A tracked mower's welded frame needs an upright at each front corner, 600 a year, standing 236 mm from its foot to the outer corner where it meets a 40 mm square roof rail that rises rearward at 10 degrees. A 5 mm side plate is welded to its back, flush with its outer side, from the foot to 49 mm up, and a 2 mm front plate is welded to its inner side between 52 and 231 mm up. The bumper is held by one M10 bolt running fore and aft, 26 mm above the foot; it can push back with 2.5 kN at one post, and a 16 mm sleeve round the bolt must go inside the post after welding and painting.

The post continues the roof rail round a corner, so I give it the rail's section, 40 mm square tube, here with a 2 mm wall in S235. Post and rail meet at 100 degrees. Each is sawn 40 degrees off square, so the two cut faces match and the weld closes the tube.

The foot is cut square and left open. The sleeve goes in there, and it keeps the M10 bolt from pulling the walls together. One 11 mm hole is drilled through front and back in a jig, 26 mm up.

That height lies within the 49 mm where the side plate backs the post, so the bumper's push goes into the plate close by and hardly bends the tube. If the outer wall alone carried it, 2,500 / (2 x 49) is 26 MPa. The bolt sits 17.5 mm inboard of the plate's middle, so the push also twists the post, with 2,500 x 17.5 or 44,000 N mm. Over the tube's closed section that is 44,000 / (2 x 38 x 38 x 2), or 8 MPa in shear, which S235 bears easily. Saw and drill are all it needs.

CAD program (CadQuery, mm):

```python
"""Front post."""

import math
import cadquery as cq

TUBE, TUBE_WALL, TUBE_R = 40, 2, 3
CLEAR = {4: 4.5, 6: 6.6, 8: 9, 10: 11, 12: 13.5, 16: 17.5}
FRONT_FOOT_Z = 276
EAVE_Z = 512
RISE = 10
FRONT_MITRE = (90 - RISE) / 2
FRONT_POST = (EAVE_Z - FRONT_FOOT_Z, FRONT_MITRE)  # outer length, and the mitre at the top end
BUMPER_Z = 302

FRONT_POST_HOLES = [(BUMPER_Z - FRONT_FOOT_Z, CLEAR[10])]


def make_frame_tube(length, mitre, holes):
    """Lies along x, with the post's foot at x = 0 and its front face on z = 0."""
    bore = TUBE - 2 * TUBE_WALL
    axis = cq.Workplane("YZ", origin=(0, 0, -TUBE / 2))
    inside = axis.rect(bore, bore).extrude(length).edges("|X").fillet(TUBE_R - TUBE_WALL)
    tube = axis.rect(TUBE, TUBE).extrude(length).edges("|X").fillet(TUBE_R).cut(inside)

    run = TUBE * math.tan(math.radians(mitre))
    offcut = (
        cq.Workplane("XZ")
        .polyline([(length + run, TUBE), (length - 2 * run, -2 * TUBE), (length + run, -2 * TUBE)])
        .close()
        .extrude(TUBE, both=True)
    )
    tube = tube.cut(offcut)

    for x, d in holes:
        tube = tube.cut(cq.Workplane("XY").center(x, 0).circle(d / 2).extrude(-TUBE))
    return tube


result = make_frame_tube(*FRONT_POST, FRONT_POST_HOLES)
```
